Breaks liquid into droplets under a spraying drone by flinging it off its edge. Datum: the lower end of the motor's upright shaft.
- The shaft is 6 mm across with a flat 2.4 mm from its axis, which runs 11 mm up from the datum, and has an M3 thread in its end.
- A fixed plate lies 15 mm above the datum. Screw heads hang 2 mm below it, 9.5 mm from the axis.
- Liquid drops from a nozzle 20 mm off the axis, whose mouth is 10 mm above the datum.
- 12,000 rpm at up to 3 L/min. The motor gives 0.09 N m continuously.
- It must run true without balancing, and come off for cleaning with one screw.
- Pesticides of all kinds.
- Make 1,000 a year.

Motor torque limits the diameter. Throwing 0.05 kg/s off a 37 mm radius at 1,257 rad/s takes 0.05 × 0.037² × 1,257 = 0.086 N m, so 74 mm uses nearly all of the 0.09 N m.

The disc is moulded in PA6-GF30 and gated at its centre, so that it fills evenly all round and comes out balanced. Drilling the screw's hole removes the sprue's scar. At a rim speed of 46 m/s the stress is about ρv² = 3 MPa.

The hub grips the shaft and its flat over 6 mm with a light press, so the disc runs true. Above that the bore opens slightly to lead the shaft in. The M3 screw holds through a 3 mm floor. The plate is 2 mm thick where the liquid lands. Near the edge it turns upward and carries 24 radial ribs, which bring the liquid up to speed before it leaves the 1.2 mm rim.

CAD program (CadQuery, mm):

```python
"""Atomiser disc. Pressed onto the shaft's flat, so that it runs true, and screwed to its end; ribs fling the liquid off the rim. z points up; the datum, the shaft's lower end, is at z = -255."""

import math
import cadquery as cq

CLEAR = {3: 3.4, 4: 4.5, 5: 5.5, 6: 6.6, 8: 9}  # ISO 273, medium
PRESS = 0.02
SPINNER_SHAFT = 6
SPINNER_FLAT = 2.4
DISC_D, DISC_Z, DISC_T, DISC_HUB_TOP, DISC_SEAT, DISC_RIBS = 74, -258, 2, -244, 6, 24


def turned(profile):
    """A solid of revolution about z, from corners (radius, z)."""
    return cq.Workplane("XZ").polyline(profile).close().revolve(360, (0, 0, 0), (0, 1, 0))


def shaft_section(z, play=0):
    """The shaft's outline, a circle with a flat, at height z."""
    radius, flat = SPINNER_SHAFT / 2 + play, SPINNER_FLAT + play
    half = math.sqrt(radius**2 - flat**2)
    return (
        cq.Workplane("XY", origin=(0, 0, z))
        .moveTo(flat, -half)
        .lineTo(flat, half)
        .threePointArc((-radius, 0), (flat, -half))
        .close()
    )


SPINNER_END = DISC_Z + 3


def disc_moulding():
    rim = DISC_D / 2
    rib = (
        cq.Workplane("XY", origin=(rim - 7, 0, DISC_Z))
        .rect(12, 1.5)
        .workplane(offset=6.7)
        .center(0.05, 0)
        .rect(11.5, 1.2)
        .loft(ruled=True)
        .val()
    )
    ribs = cq.Compound.makeCompound(
        [rib.rotate(cq.Vector(0, 0, 0), cq.Vector(0, 0, 1), 360 * k / DISC_RIBS) for k in range(DISC_RIBS)]
    )
    ribs = cq.Workplane(obj=ribs).intersect(
        turned([(0, DISC_Z + 1), (rim - 8, DISC_Z + 1), (rim, DISC_Z + 3.5), (rim, DISC_HUB_TOP), (0, DISC_HUB_TOP)])
    )
    body = (
        turned([
            (0, DISC_Z), (rim - 8, DISC_Z), (rim, DISC_Z + 3), (rim, DISC_Z + 4.2),
            (rim - 8, DISC_Z + DISC_T), (5.9, DISC_Z + DISC_T), (5.6, DISC_HUB_TOP), (0, DISC_HUB_TOP),
        ])
        .edges("%CIRCLE")
        .filter(lambda e: abs(e.radius() - 5.9) < 0.01)
        .fillet(1.2)
    )
    seat = shaft_section(SPINNER_END, -PRESS).extrude(DISC_SEAT)
    lead_in = cq.Solid.makeLoft(
        [
            shaft_section(SPINNER_END + DISC_SEAT, -PRESS).val(),
            shaft_section(DISC_HUB_TOP, 0.3).val(),
        ],
        True,
    )
    return body.union(ribs).cut(seat).cut(cq.Workplane(obj=lead_in))


screw_hole = cq.Workplane("XY", origin=(0, 0, DISC_Z - 0.5)).circle(CLEAR[3] / 2).extrude(5.5)

result = disc_moulding().cut(screw_hole)
```
